Two decks carry an underwater ROV's float, camera housing and level thrusters. This is the port one; turned over, it must serve to starboard. Datum: vehicle centre, x to port, y aft.
- Side plate at x = 207: M5 into the edge at y = 0, ±62, ±230, ±290.
- Housing, axis 22 mm above the underside: radius 50, and 59 aft of y = 126.
- Upright ducts, radius 55, at (150, ±141), open to the side.
- Float ends: y = ±320, less 28·cos²(90°·x/125) inside x = 125.
- Level thrusters: four M3 on 14.1 mm squares about (134, ±256).
- Through screws: M5 (62, −170), (64, 76), (64, 102); M6 (72, 268); M8 (64, 0).
- Threads: M6 (74, ±204); M4 (183.8, ±72), (106, ±36), (78, 137), (78, 163).
- Tether load: 286 N at (72, 268).
- Sea water; 24 a year.

One flat sheet can meet all these neighbours, so the deck is routed from 12 mm HDPE. Every hole in its face goes through and the edge threads lie at mid-thickness, which lets the same piece be turned over for starboard.

The inner edge runs at x = 52, 3 mm from the tube at the deck's top face. It steps out to 61 between y = 108 and 120 for the wider rear. The wells have a radius of 61, which leaves 6 mm round each duct. The narrowest strip, between the aft well and the slot, is 28 mm.

The ends follow the float's curve, about 2 mm beyond it at the outer corners.

At the tether's screw, 286 N on 6 × 12 mm is 4 MPa, which HDPE bears. The edge holes are threaded 22 mm deep, because plastic threads need length. They are drilled in a jig after routing.

CAD program (OpenSCAD, mm):

```openscad
// Deck.

$fn = 96;
eps = 0.01;

SHEET = 12;
HALF_IN = 207;                      // inner face of each side plate
DECK_SCREWS = [-290, -230, -62, 0, 62, 230, 290];
SLOT_HALF = 52;                     // the camera housing lies between the two decks
SLOT_WIDE = 61;                     // the slot widens astern for the housing's head
SLOT_STEP = [108, 120];
FRAME_THREAD = 22;                  // tapped and drilled depth of the holes in the plates' edges
FRAME_DRILL = 26;
CLEAR = [[2, 2.4], [2.5, 2.9], [3, 3.4], [4, 4.5], [5, 5.5], [6, 6.6], [8, 9]];
PITCH = [[2, 0.4], [2.5, 0.45], [3, 0.5], [4, 0.7], [5, 0.8], [6, 1], [8, 1.25], [10, 1.5], [24, 1.5]];
FLOAT_HALF_L = 320;
SCOOP_DEPTH = 28;
SCOOP_HALF = 125;
WELL_X = 150;
WELL_Y = 141;
WELL_R = 61;
KNOB_X = 74;
KNOB_Y = 204;
CAMERA_FRONT = -276;
CAMERA_TUBE_L = 390;
COLLAR = 12;
HEAD_COLLAR = 28;
CAMERA_REAR = CAMERA_FRONT + COLLAR + CAMERA_TUBE_L + HEAD_COLLAR;
SADDLE_Y = -170;
STRAP_X = 62;
BRIDGE_X = 64;
LANE_X = 78;
HEAD_FLAT = 57;
RAIL_W = 14;
RAIL_BOLTS = [52, 78];
HEAVE_LEAD_R = 62;
HEAVE_RUN = 46;
CLIP_ARM = 10;
WELL_CLIP_Y = 72;
RUN_CLIP_X = 106;
HANGER_Y = 150;
HANGER_SCREW = 13;
TETHER_BOLT = [72, 268];
FOOT_PITCH = 20;
LEAD_ANGLE = 45;
VECTOR_X = 134;
VECTOR_Y = 256;
VECTOR_ANGLE = 45;

function polar(r, angle) = [r * cos(angle), r * sin(angle)];

// 1 on the centre line, 0 outside the scoop round the dome.
function scoop(x) = pow(cos(90 * min(abs(x) / SCOOP_HALF, 1)), 2);

function unit(v) = v / norm(v);

// The points of a corner p between a and b, rounded to radius r.
function corner(a, p, b, r, steps = 16) =
    r == 0 ? [p] :
    let (
        u = unit(a - p),
        v = unit(b - p),
        half = acos(u * v) / 2,
        centre = p + unit(u + v) * r / sin(half),
        from = p + u * r / tan(half) - centre,
        to = p + v * r / tan(half) - centre,
        start = atan2(from[1], from[0]),
        sweep = (atan2(to[1], to[0]) - start + 540) % 360 - 180
    )
    [for (i = [0 : steps]) centre + polar(r, start + sweep * i / steps)];

// Each corner is [x, y, radius].
module rounded_polygon(corners) {
    n = len(corners);
    xy = [for (c = corners) [c[0], c[1]]];
    polygon([for (i = [0 : n - 1])
        each corner(xy[(i + n - 1) % n], xy[i], xy[(i + 1) % n], corners[i][2])]);
}

// A blind tapped hole that runs to -z, with the drill's point; the thread is drawn at its major diameter.
module drilled(d, depth, thread) {
    core = d - lookup(d, PITCH);
    rotate_extrude()
        polygon([
            [0, eps], [d / 2, eps], [d / 2, -thread], [core / 2, -thread],
            [core / 2, -depth], [0, -depth - 0.3 * core]
        ]);
}

module wells() {
    for (sy = [-1, 1])
        hull()
            for (x = [WELL_X, WELL_X + 2 * WELL_R])
                translate([x, sy * WELL_Y])
                    circle(r = WELL_R, $fn = 240);
}

// Port deck; its ends follow the float's scoop. Turned over it is the starboard one.
module deck_outline() {
    end = FLOAT_HALF_L + 2;
    sweep_x = 112;
    function inner(x) = end - SCOOP_DEPTH * scoop(x) - 2;
    difference() {
        rounded_polygon([
            [SLOT_HALF, -inner(SLOT_HALF), 6],
            [sweep_x, -end, 100],
            [HALF_IN, -end, 0],
            [HALF_IN, end, 0],
            [sweep_x, end, 100],
            [SLOT_WIDE, inner(SLOT_WIDE), 6],
            [SLOT_WIDE, SLOT_STEP[1], 6],
            [SLOT_HALF, SLOT_STEP[0], 6]
        ]);
        wells();
    }
}

module holes(d, places) {
    for (p = places)
        translate([p[0], p[1], -eps])
            cylinder(d = d, h = SHEET + 2 * eps);
}

// The four screw places on each thruster's foot.
FOOT_HOLES = [for (sy = [-1, 1], a = [0, 90, 180, 270])
    let (p = polar(FOOT_PITCH / 2, a - VECTOR_ANGLE))
    [VECTOR_X + p[0], sy * (VECTOR_Y + p[1])]];
RAIL_HOLES = [for (y = RAIL_BOLTS) [HEAD_FLAT + RAIL_W / 2, CAMERA_REAR - y]];
DECK_HOLES = [
    [lookup(3, CLEAR), FOOT_HOLES],
    [lookup(5, CLEAR), concat([[STRAP_X, SADDLE_Y]], RAIL_HOLES)],
    [lookup(6, CLEAR), [TETHER_BOLT]],
    [lookup(8, CLEAR), [[BRIDGE_X, 0]]]
];
DECK_STUDS = [[KNOB_X, -KNOB_Y], [KNOB_X, KNOB_Y]];   // M6
HEAVE_DROP_X = WELL_X + polar(HEAVE_LEAD_R, LEAD_ANGLE)[0];
DECK_CLIPS = [for (s = [-1, 1]) each [
    [HEAVE_DROP_X, s * WELL_CLIP_Y, -1, 0],
    [RUN_CLIP_X, s * HEAVE_RUN, 0, -s]
]];   // the lead's x and y, and the way to the screw
CLIP_HOLES = concat(
    [for (c = DECK_CLIPS) [c[0] + CLIP_ARM * c[2], c[1] + CLIP_ARM * c[3]]],
    [for (s = [-1, 1]) [LANE_X, HANGER_Y + s * HANGER_SCREW]]
);   // M4

module deck() {
    difference() {
        linear_extrude(height = SHEET)
            deck_outline();
        for (h = DECK_HOLES)
            holes(h[0], h[1]);
        holes(6, DECK_STUDS);
        holes(4, CLIP_HOLES);
        for (y = DECK_SCREWS)
            translate([HALF_IN, y, SHEET / 2])
                rotate([0, 90, 0])
                    drilled(5, FRAME_DRILL, FRAME_THREAD);
    }
}

deck();
```
